Each steered wheel of a field rover hangs from a bracket that joins the steering spindle above it to the axle fixed outboard. The datum is where the steering axis meets the axle's; x runs outward, z up. The spindle's flange, 46 mm across with four M5 threads on a 36 mm circle, ends at z 167, and its housing begins at z 172. The axle's flange ends at x 67, with a 45 mm spigot and four M5 threads on a 56 mm circle; a 38 mm motor passes through it. The wheel is 262 mm across and reaches x 59. An 8 mm stop post stands at x 45. Covers screw to the outside with M3 at (y, z) (0, -33), (±32, 36) and (±35, 84). The wheel pushes up with 355 N and, across a slope, inward at the ground with 115 N; its drive twists with 30 N m. Eight a year, in dust.

The wheel blocks the direct way, so the bracket goes over it and down the outside, as an L. Welding one from plates would pull the spindle's seat out of square with the axle's. I mill it from a block of 6061-T6.

Both arms are 15 mm thick and 80 mm wide. The upper one lies 25 mm above the wheel, and the outer one has its face at x 67, 8 mm from the wheel's side. The inner corner has a 19 mm radius, where the load turns.

A 4 mm recess centres the spindle's flange, and a 45 mm bore takes the axle's spigot; the screws only clamp. The outside has a channel 7 mm deep, and below the knee a pocket leaves a 5 mm web. The full-depth edges remain as ribs. Across the pocket the weakest section lies at the cover screws, 215 mm above the ground. There 355 N x 72 mm + 115 N x 215 mm = 50 N m over about 745 mm³ gives 67 MPa.

The block stays solid until its outside is finished, since the open L would chatter.

The part in OpenSCAD (millimetres):

```openscad
// Wheel bracket.

$fn = 192;
eps = 0.01;

LEAD_IN = 0.5;
DOWEL_PRESS = 0.03;
CLEAR_5 = 5.5;
SUNK_HEAD = 2.24; // head over thread, ISO 10642

STEER_R = 40;
STEER_LOW = 303;
SPINDLE_CIRCLE = 18;
SPINDLE_FLANGE = 46;
SPINDLE_SUNK = 4;
STOP_POST_X = 45;
WHEEL_R = 131;
BRACKET_T = 15;
BRACKET_IN = 67;
BRACKET_R = 19;
BRACKET_OUT = BRACKET_IN + BRACKET_T;
BRACKET_HIGH = STEER_LOW - 1 - WHEEL_R;
CHANNEL_HALF = 30;
CHANNEL_DEPTH = 7;
WEB_HALF = 27; // lightening under the cable cover
WEB_Z = [48, 122];
WEB_T = 5;
POCKET_R = 9;
AXLE_CIRCLE = 28;
MOTOR_COVER_SCREWS = [[0, -33], [-32, 36], [32, 36]]; // (y, z)
CABLE_COVER_SCREWS = [[-35, 84], [35, 84]];
WHEEL_BEARING_D = 45;

outer = BRACKET_R + BRACKET_T;

// Points evenly spaced on a circle.
function ring(radius, count, start = 0) =
    [for (i = [0 : count - 1]) radius * [cos(start + 360 * i / count), sin(start + 360 * i / count)]];

// A rectangle from (low, low) to (x, z), rounded at its far corner.
module bend(x, z, r, low) {
    hull() {
        translate([low, low]) square([x - r - low, z - low]);
        translate([low, low]) square([x - low, z - r - low]);
        translate([x - r, z - r]) circle(r);
    }
}

// A strip along +x with a round end about the origin.
module tongue(length) {
    hull() {
        circle(STEER_R);
        translate([0, -STEER_R]) square([length, 2 * STEER_R]);
    }
}

// A rounded pocket in the outer face, from x = floor_x outward.
module pocket(half, low, high, floor_x) {
    translate([floor_x, 0, 0])
        rotate([90, 0, 90])
            linear_extrude(BRACKET_OUT - floor_x + 1)
                offset(r = POCKET_R) offset(delta = -POCKET_R)
                    translate([-half, low]) square([2 * half, high - low]);
}

// A hole up from the origin; steps are [diameter, depth].
module hole(steps) {
    rotate_extrude()
        polygon(concat(
            [[0, -eps], [steps[0][0] / 2, -eps]],
            [for (s = steps) [s[0] / 2, s[1]]],
            [[0, steps[len(steps) - 1][1]]]
        ));
}

// Holes through the upright, at (y, z) points.
module drill_upright(points, d) {
    for (p = points)
        translate([BRACKET_IN - 1, p[0], p[1]])
            rotate([0, 90, 0]) cylinder(d = d, h = BRACKET_T + 2);
}

module blank() {
    intersection() {
        rotate([90, 0, 0])
            linear_extrude(2 * STEER_R + 2, center = true)
                difference() {
                    bend(BRACKET_OUT, BRACKET_HIGH, outer, -STEER_R - 1);
                    bend(BRACKET_IN, BRACKET_HIGH - BRACKET_T, BRACKET_R, -STEER_R - 2);
                }
        translate([0, 0, -STEER_R - 1])
            linear_extrude(BRACKET_HIGH + STEER_R + 2) tongue(100);
        translate([BRACKET_OUT + 1, 0, 0])
            rotate([0, -90, 0])
                linear_extrude(BRACKET_OUT + STEER_R + 2) tongue(200);
    }
}

difference() {
    blank();

    // cable channel, continued across the knee
    pocket(CHANNEL_HALF, 42, 200, BRACKET_OUT - CHANNEL_DEPTH);
    translate([BRACKET_OUT - outer, 0, BRACKET_HIGH - outer])
        rotate([0, 45, 0])
            translate([-40, -CHANNEL_HALF, outer - CHANNEL_DEPTH])
                cube([80, 2 * CHANNEL_HALF, CHANNEL_DEPTH + 1]);
    pocket(WEB_HALF, WEB_Z[0], WEB_Z[1], BRACKET_IN + WEB_T);

    // spindle flange seat with a lead-in
    translate([0, 0, BRACKET_HIGH])
        rotate([180, 0, 0])
            hole([[SPINDLE_FLANGE + 2 * LEAD_IN, 0], [SPINDLE_FLANGE, LEAD_IN], [SPINDLE_FLANGE, SPINDLE_SUNK]]);

    // countersunk spindle screws
    for (p = ring(SPINDLE_CIRCLE, 4, 45))
        translate([p[0], p[1], BRACKET_HIGH - BRACKET_T])
            hole([[SUNK_HEAD * 5, 0], [CLEAR_5, (SUNK_HEAD * 5 - CLEAR_5) / 2], [CLEAR_5, BRACKET_T]]);

    // stop post
    translate([STOP_POST_X, 0, BRACKET_HIGH - BRACKET_T - 1])
        cylinder(d = 8 - DOWEL_PRESS, h = BRACKET_T + 2);

    // wheel bearing, axle and cover screws
    drill_upright([[0, 0]], WHEEL_BEARING_D);
    drill_upright(ring(AXLE_CIRCLE, 4, 45), CLEAR_5);
    drill_upright(concat(MOTOR_COVER_SCREWS, CABLE_COVER_SCREWS), 3);
}
```
